A small two-wheel trailer has a stub axle on each side. I need the part that holds one of them to the frame.

Take the axle's centre as origin. The frame's side rail is 30 mm square steel tube, running fore and aft from 71 to 101 mm below the axle. A 4 mm steel bed lies on top of the rail and can be cut open where you need it. The wheel's middle is 80 mm outboard of the rail's outer flank, and the trailer's box wall begins 21 mm outboard of it. The stub axle has a 35 mm shoulder and a 16.3 mm spigot, 8 mm long, and an M10 bolt with a 25 mm washer draws it up from behind.

Worst case is the whole loaded trailer on one wheel, 1,420 N; it is towed at walking pace, so side forces stay small. Road dirt and rain. 80 a year.

The axle sits above the rail and the wheel outside it, so the part is an upright plate, welded flat to the rail's outer flank and passing up through the bed. Plain S235, as the frame, laser-cut with its hole and needing no machining. It is painted with the frame after welding, as road dirt and rain would rust it bare. The hole is masked, and so are the seats of the axle's shoulder and the washer round it, as paint under them would settle and slacken the bolt.

It is 10 mm thick, so the 8 mm spigot doesn't bottom before the bolt clamps. The wheel's load then acts 75 mm from the plate's middle: 1,420 × 0.075 = 107 N m. At the 16.5 mm axle hole the plate is about 62 mm wide, 46 net, with a section modulus of 767 mm³. If all the moment passed there it would be 139 MPa, below the yield of 235.

The foot is 110 mm wide and covers the rail's full 30 mm height, for a long weld. Above the bed it tapers to a rounded top 26 mm over the axle.

CAD program (FreeCAD, mm):

```python
"""Axle hanger, drawn lying flat: x runs along the rail, y up and z outboard. The origin is on the axle's line, in the plate's outer face."""

import FreeCAD as App
import Part
from FreeCAD import Vector

TRAILER_WHEEL = 390
BOX_Z = 128
BED_T = 4
RAIL = 30
HANGER_T = 10
HANGER_HALF = 55

AXLE_Z = TRAILER_WHEEL / 2
BED_Z = BOX_Z - BED_T


def make_axle_hanger():
    """Passes through the bed and is welded to the rail's flank."""
    half = [(HANGER_HALF, BED_Z - RAIL - AXLE_Z), (HANGER_HALF, BOX_Z - AXLE_Z), (22, 26)]
    outline = half + [(-u, v) for u, v in half[::-1]]
    points = [Vector(u, v, -HANGER_T) for u, v in outline]
    face = Part.Face(Part.makePolygon(points + points[:1]))
    hanger = face.extrude(Vector(0, 0, HANGER_T))

    top_corners = [
        e for e in hanger.Edges
        if e.BoundBox.ZLength > HANGER_T / 2 and abs(e.CenterOfMass.y - 26) < 0.01
    ]
    hanger = hanger.makeFillet(15, top_corners)

    bore = Part.makeCylinder(16.5 / 2, HANGER_T + 2, Vector(0, 0, -HANGER_T - 1))
    return hanger.cut(bore)


result = make_axle_hanger()
Part.show(result)
```
